- Undriven wheel for a pool cleaning robot; one pattern serves the front and both rear positions.
- It turns on a journal 6 mm in diameter, steel in front and plastic at the rear, whose centre is 21 mm above the floor.
- The faces that keep it in place sideways are 28.4 mm apart in front and about 28.9 mm at the rear, centred on the tread.
- In front it runs through an opening 35 mm wide, which narrows to a slot of 25 mm from 10.5 mm ahead of the journal's middle. There it also swings backward, up to 18° about a vertical line 23 mm beside its middle.
- Load: about 1 N under water; 30 N when the robot is set down full on the pool's edge.
- Speed 0.2 m/s, in chlorinated water with grit, without grease.
- 150,000 a year.

With no grease and a wet journal, acetal is the natural bearing material, and wheel and bush can be one moulding. The journal's height fixes the radius at 21 mm.

The hub is 28 mm long and leaves 0.4 mm of side play in front, and about 0.9 mm at the rear. The bore is 6.3 mm in the middle and opens toward both ends, so a core pin draws from each side. The middle 2 mm carry the load: 30 N ÷ (6 × 2 mm) = 2.5 MPa, which is low for acetal. The long hub keeps the wheel from leaning much over 1°.

The tread is 14 mm wide, which leaves 5.5 mm on each side of the slot for the swing; at 18° the rim's front takes 4.5 mm of that. The rim's rear then reaches 13.8 mm from the middle line, and it and the hub lie in the wide part of the opening, which has 17.5 mm. It is crowned, so the wheel can turn askew without riding on an edge. A 2 mm web with six ribs on each side joins hub and rim without thick sections. The mould parts in the middle of the tread.

The model, in FreeCAD:

```python
"""Wheel."""

import math
import FreeCAD as App
import Part
from FreeCAD import Vector

RIB = 1.4
FINE = 0.6
WHEEL_R = 21
WHEEL_WIDE = 14
HUB_LONG = 28
HUB_D = 10
WHEEL_BORE = 6.3


def slope(degrees):
    return math.tan(math.radians(degrees))


def rounded(points, radii):
    """Lines and arcs round a closed row of points in space."""
    ends = []
    for k, (point, r) in enumerate(zip(points, radii)):
        back = (points[k - 1] - point).normalize()
        on = (points[(k + 1) % len(points)] - point).normalize()
        half = back.getAngle(on) / 2
        middle = (back + on).normalize()
        ends.append((point + back * (r / math.tan(half)), point + middle * (r / math.sin(half) - r), point + on * (r / math.tan(half))))
    edges = []
    for k, r in enumerate(radii):
        if r:
            edges.append(Part.Arc(*ends[k]).toShape())
        edges.append(Part.LineSegment(ends[k][2], ends[(k + 1) % len(ends)][0]).toShape())
    return edges


def rib(a, b, z, t=RIB, draft=FINE):
    """A rib along x from a to b that is t thick at its edges z and -z and thicker toward its root at z = 0."""
    edge = t / 2
    root = edge + z * slope(draft)
    section = [(-edge, -z), (edge, -z), (root, 0), (edge, z), (-edge, z), (-root, 0)]
    points = [Vector(a, y, height) for y, height in section]
    return Part.Face(Part.makePolygon(points + points[:1])).extrude(Vector(b - a, 0, 0))


def wheel_part(r, wide, hub, spokes):
    """A crowned wheel on the z axis: rim, web, hub and spokes. hub: corners (radius, z, rounding) from the axis' side outward."""
    half = [*hub, (hub[-1][0] + 0.2, 1, 0.5), (r - 3.1, 1, 0.5), (r - 2.9, wide / 2, 0.4), (r - 1.6, wide / 2, 0.8), (r, wide / 5, 6)]
    corners = [*half, *[(x, -z, round_) for x, z, round_ in reversed(half)]]
    profile = rounded([Vector(x, 0, z) for x, z, _ in corners], [round_ for *_, round_ in corners])
    wheel = Part.Face(Part.Wire(profile)).revolve(Vector(0, 0, 0), Vector(0, 0, 1), 360)
    spoke = rib(hub[-1][0] - 0.5, r - 2.4, wide / 2 - 1.5)
    ribs = [spoke.rotated(Vector(0, 0, 0), Vector(0, 0, 1), k * 360 / spokes) for k in range(spokes)]
    return wheel.multiFuse(ribs).removeSplitter()


bore, end = WHEEL_BORE / 2, HUB_LONG / 2

result = wheel_part(WHEEL_R, WHEEL_WIDE, [(bore, 1, 0), (bore + 0.13, end - 0.4, 0), (bore + 0.5, end, 0), (HUB_D / 2, end, 0.4)], 6)
Part.show(result)
```
